The electrical plinth of a robot cell needs a floor that closes it from below and carries two pull-out drawers of up to 33 kg each. The room between the four welded steel walls is 1,964 mm wide and 590 mm deep. From its centre, the drawers' telescopic runners stand at 398 and 822 mm to both sides. Each runner has M4 threads, 5 mm deep, in its underside at 70 mm forward, 100 mm rearward and 270 mm rearward. A drawer pulled out 400 mm to the rear lifts the forward ends of its runners with about 230 N in all. Coolant mist and chips surround the plinth. 60 are needed a year.

The runners need a flat seat, and the plinth needs a closed bottom. One laser-cut plate of S235 does both: it welds to the steel walls and is coated with them. It fills the whole room, 1,964 by 590 mm, so its edges meet the walls for welding.

Strength asks for little. The 230 N uplift, 225 mm from one wall over a 590 mm span, makes 32 N m; on a strip 400 mm wide that is 7.5 MPa at 8 mm thickness. I still use 8 mm, because a thin sheet of this size would pull out of flat when its edges are welded.

Twelve plain 4.5 mm holes let M4 screws come up from below into the runners. A 12 mm screw then has 4 mm in the runner's 5 mm thread. There are no other openings, so the floor keeps chips out.

The part in build123d (millimetres):

```python
"""Plinth floor."""

import math
from build123d import *

HALF_WIDTH = 1000
DEPTH = 1750
WALL_T = 15
SHEET_T = 3
BASE_X = HALF_WIDTH - SHEET_T
INNER_X = BASE_X - WALL_T
PLINTH_Y = 1130
FLOOR_T = 8
PLINTH_INSIDE = DEPTH - PLINTH_Y - 2 * WALL_T
DRAWER_X = 610
RUNNER, RUNNER_X, RUNNER_SCREW_PITCH = (45, 400, 13), 212, 170
CLEAR = {3: 3.4, 4: 4.5, 5: 5.5, 6: 6.6, 8: 9, 10: 11, 12: 13.5, 16: 17.5}
X, Y, Z = Vector(1, 0, 0), Vector(0, 1, 0), Vector(0, 0, 1)
ON_BASE = (Align.CENTER, Align.CENTER, Align.MIN)
CENTRE = [(0, 0)]


def facing(origin, normal):
    """A work plane whose first axis is x, or y if it faces along x."""
    return Plane(origin=origin, x_dir=Y if abs(normal.X) > 0.5 else X, z_dir=normal)


def level(z, normal=Z):
    return facing((0, 0, z), normal)


def spots(plane, points):
    return [plane.location * Pos(*point) for point in points]


def rod(plane, d, z0, z1, points=CENTRE, mode=Mode.ADD):
    with Locations(*spots(plane.offset(z0), points)):
        Cylinder(d / 2, z1 - z0, align=ON_BASE, mode=mode)


def holes(plane, points, d, depth):
    rod(plane, d, -depth, 0, points, Mode.SUBTRACT)


def path(points, inset=0.0, closed=True):
    """Lines and arcs through corners (u, v) or (u, v, radius), moved to their left by inset."""
    at, runs = [Vector(p[0], p[1]) for p in points], []
    for k, here in enumerate(at):
        before, after = (here - at[k - 1]), (at[(k + 1) % len(at)] - here)
        if not closed and k in (0, len(at) - 1):
            runs.append([here + Z.cross((after if k == 0 else before).normalized()) * inset])
            continue
        before, after = before.normalized(), after.normalized()
        turn = math.atan2(before.cross(after).Z, before.dot(after))
        left, side = Z.cross(before + after).normalized(), math.copysign(1, turn)
        tip = here + left * (inset / math.cos(turn / 2))
        r = points[k][2] - side * inset if len(points[k]) > 2 else 0
        reach, rise = r * math.tan(abs(turn) / 2), r / math.cos(turn / 2) - r
        runs.append([tip - before * reach, tip + left * (side * rise), tip + after * reach] if r > 0 else [tip])
    edges = []
    for k, run in enumerate(runs):
        if (closed or k) and (run[0] - runs[k - 1][-1]).length > 1e-4:
            edges.append(Edge.make_line(runs[k - 1][-1], run[0]))
        if len(run) == 3:
            edges.append(Edge.make_three_point_arc(*run))
    return edges


def outline(points, inset=0.0):
    """The face inside corners that run anticlockwise."""
    return Face(Wire(path(points, inset)))


def prism(plane, face, z0, z1, mode=Mode.ADD, taper=0):
    extrude(plane.offset(z0) * face, amount=abs(z1 - z0), dir=plane.z_dir * math.copysign(1, z1 - z0), mode=mode, taper=taper)


def oblong(width, length, radius=0, x=0, y=0):
    return [(x + sx * width / 2, y + sy * length / 2, radius)[: 3 if radius else 2] for sx, sy in ((-1, -1), (1, -1), (1, 1), (-1, 1))]


RUNNERS = [(s * RUNNER_X, -10 - RUNNER[1] / 2) for s in (-1, 1)]
RUNNER_SCREWS = [(0, k * RUNNER_SCREW_PITCH) for k in (-1, 0, 1)]


def about(centres, points):
    return [(x + u, y + v) for x, y in centres for u, v in points]


with BuildPart() as floor:
    prism(Plane.XY, outline(oblong(2 * INNER_X, PLINTH_INSIDE)), 0, FLOOR_T)
    holes(level(FLOOR_T), about(about([(s * DRAWER_X, PLINTH_INSIDE / 2 + WALL_T) for s in (-1, 1)], RUNNERS), RUNNER_SCREWS), CLEAR[4], FLOOR_T)

result = floor.part
```
